Heights here run along a wheel axle from the middle of a pipe robot, whose sprung hinge needs a sealed end cap, 40 a year for wet pipe. The cap enters a 26 mm bore and seats on a face at 17.2 with four M2 screws on a 31.5 mm circle (25, 125, 235, 335°); it holds a 13 × 5 mm bearing at 19.8 to 24.8 for the 6 mm axle, anchors a torsion spring's 2 mm wire end at radius 10.25 mm, 180°, against up to 1.0 N m, and stops the hinge 55° past straight against a hub lug 60° wide, centred at 180° when straight and at 125° at the stop, which fills diameters 23 to 24.7 from the hub's end at 11.8 up to height 14.8. Inside, a wire cover of 16.2 mm reaches 15.9; outside, a wheel's rollers sweep past at 19.5, its 16 mm eye starts at 22, and a 12 mm rubber lip runs on the cap's end at 25.7.

Bearing seat and register must share one axis, so the cap is turned from aluminium bar with both cut in one chucking. The mill then leaves the stop lug and drills the holes.

The flange is 1.8 mm thick and ends at 19, which keeps 0.5 mm from the rollers. Its screws are countersunk for the same reason. The bearing sits in a 15 mm boss that reaches into the wheel's 16 mm eye, and the boss's flat end is the track for the rubber lip. A groove in the register takes a 1 mm O-ring.

The spring's wire end pushes with 1000 / 10.25, about 100 N. Its hole is 2.1 mm wide and 3 mm deep, so close to the wire that the end can't tilt and climb out. The stop is a lug 50° long and 3 mm high on the inner rim, in the path of the hub's lug. The middle is hollowed to clear the wire cover.

The model, in build123d:

```python
"""Outer spring cap."""

import math
from build123d import *

BACK_FOLD = 55  # fold against the spring at which the lugs of hub and cap meet; a bend of 1.28 bores, the camera on its outside, asks for 47
M2_CLEAR = 2.2
M2_SINK = 4.5
CORD_DEEP = 0.78
CORD_WIDE = 1.3
LEAD = 0.3
BEARING_D = 13
BEARING_W = 5
BOND = 0.02
DRUM_R = 18.5
DRUM_BORE = 26
DRUM_FACE = 17.2
DRUM_PCD, DRUM_HOLES = 31.5, (25, 125, 235, 335)  # uneven, so that hub and caps go on one way only
CAP_SEAL_AT = 16.2
HUB_TOP = 11.8
TROUGH_D = 23
LUG_GAP = 0.2
HUB_LUG = 60
CAP_LUG = 50
CAP_LIP, CAP_ROOF, CAP_FACE, CAP_TOP, CAP_BOSS, CAP_EYE = 15, 17.5, 19, 25.7, 15, 6.6
WIRE_HOLLOW = 17.2
AXLE_BEARING_AT = 19.8
OUTER_SPRING = (2, 2.05, 7, 1)
SPRING_R = 9.8
SPRING_KNEE = 3
PEG_PLAY = 0.1
PEG_DEEP = 3
CAP_PEG_TURN = 180
SPRING_PEG_AT = math.hypot(SPRING_R, SPRING_KNEE)
UP = (Align.CENTER, Align.CENTER, Align.MIN)


def polar(radius, degrees):
    return radius * math.cos(math.radians(degrees)), radius * math.sin(math.radians(degrees))


def spots(face, points, height=0):
    return [face * Pos(x, y, height) for x, y in points]


def lift(height):
    return Pos(0, 0, height)


DRUM_SCREWS = [polar(DRUM_PCD / 2, turn) for turn in DRUM_HOLES]
CAP_PEG = polar(SPRING_PEG_AT, CAP_PEG_TURN)
REGISTER_R, CORD_FLOOR = DRUM_BORE / 2 - BOND, DRUM_BORE + BOND - 2 * CORD_DEEP


def outline(place, points, radius=0):
    """A closed polygon on a plane, with round corners if a radius is given."""
    with BuildSketch(Plane(place) if isinstance(place, Location) else place) as sketch:
        area = sum(a[0] * b[1] - a[1] * b[0] for a, b in zip(points, [*points[1:], points[0]]))
        Polygon(*(points if area > 0 else points[::-1]), align=None)
        if radius:
            fillet(sketch.vertices(), radius)
    return sketch.sketch


def window(place, x0, x1, y0, y1, radius=0):
    return outline(place, [(x0, y0), (x1, y0), (x1, y1), (x0, y1)], radius)


def half_section(points):
    """Radii and heights of a piece that is round about Z."""
    return outline(Plane.XZ, points)


def bore(places, diameter, start, end, mode=Mode.SUBTRACT):
    """A round hole, or a boss, between two heights at each place."""
    with Locations(*[place * lift(start) for place in places]):
        Cylinder(diameter / 2, end - start, align=UP, mode=mode)


def sector(inside, outside, start, end, height):
    """A part of a ring between two diameters and two angles."""
    low, high = sorted((start, end))
    with BuildSketch(Plane.XY.offset(height)) as sketch:
        with BuildLine():
            inner, outer = CenterArc((0, 0), inside / 2, low, high - low), CenterArc((0, 0), outside / 2, low, high - low)
            Line(inner @ 0, outer @ 0)
            Line(inner @ 1, outer @ 1)
        make_face()
    return sketch.sketch


def groove(inside, outside, start, end):
    revolve(window(Plane.XZ, inside / 2, outside / 2, start, end), Axis.Z, mode=Mode.SUBTRACT)


def cord_room(middle):
    return middle - CORD_WIDE / 2, middle + CORD_WIDE / 2


def cap_body(hollow):
    """The flange seats on the drum's face; an O-ring seals the register."""
    seat, floor = (BEARING_D + BOND) / 2, AXLE_BEARING_AT + BEARING_W
    revolve(half_section([
        (REGISTER_R - LEAD, CAP_LIP), (REGISTER_R, CAP_LIP + LEAD), (REGISTER_R, DRUM_FACE), (DRUM_R, DRUM_FACE),
        (DRUM_R, CAP_FACE), (CAP_BOSS / 2 + 0.8, CAP_FACE), (CAP_BOSS / 2, CAP_FACE + 0.8), (CAP_BOSS / 2, CAP_TOP - LEAD), (CAP_BOSS / 2 - LEAD, CAP_TOP),
        (CAP_EYE / 2, CAP_TOP), (CAP_EYE / 2, floor + 0.2), (seat - 1, floor + 0.2), (seat - 1, floor), (seat, floor), (seat, CAP_ROOF + LEAD),
        (seat + LEAD, CAP_ROOF), *hollow]), Axis.Z)
    groove(CORD_FLOOR, DRUM_BORE, *cord_room(CAP_SEAL_AT))
    with Locations(*spots(lift(CAP_FACE), DRUM_SCREWS)):
        CounterSinkHole(M2_CLEAR / 2, M2_SINK / 2, counter_sink_angle=90)


def cap_lug(hand):
    """The angles of the lug's stop face and of its back, counted from the X axis."""
    stop = 180 - BACK_FOLD - HUB_LUG / 2
    return hand * stop, hand * (stop - CAP_LUG)


spring = OUTER_SPRING

wire, *_, hand = spring
with BuildPart() as cap:
    cap_body([(WIRE_HOLLOW / 2 - 1, CAP_ROOF), (WIRE_HOLLOW / 2, CAP_LIP)])
    extrude(sector(TROUGH_D, 2 * (REGISTER_R - LEAD), *cap_lug(hand), HUB_TOP + LUG_GAP), CAP_LIP - HUB_TOP - LUG_GAP)
    bore([Pos(*CAP_PEG, CAP_LIP)], wire + PEG_PLAY, 0, PEG_DEEP)

result = cap.part
```
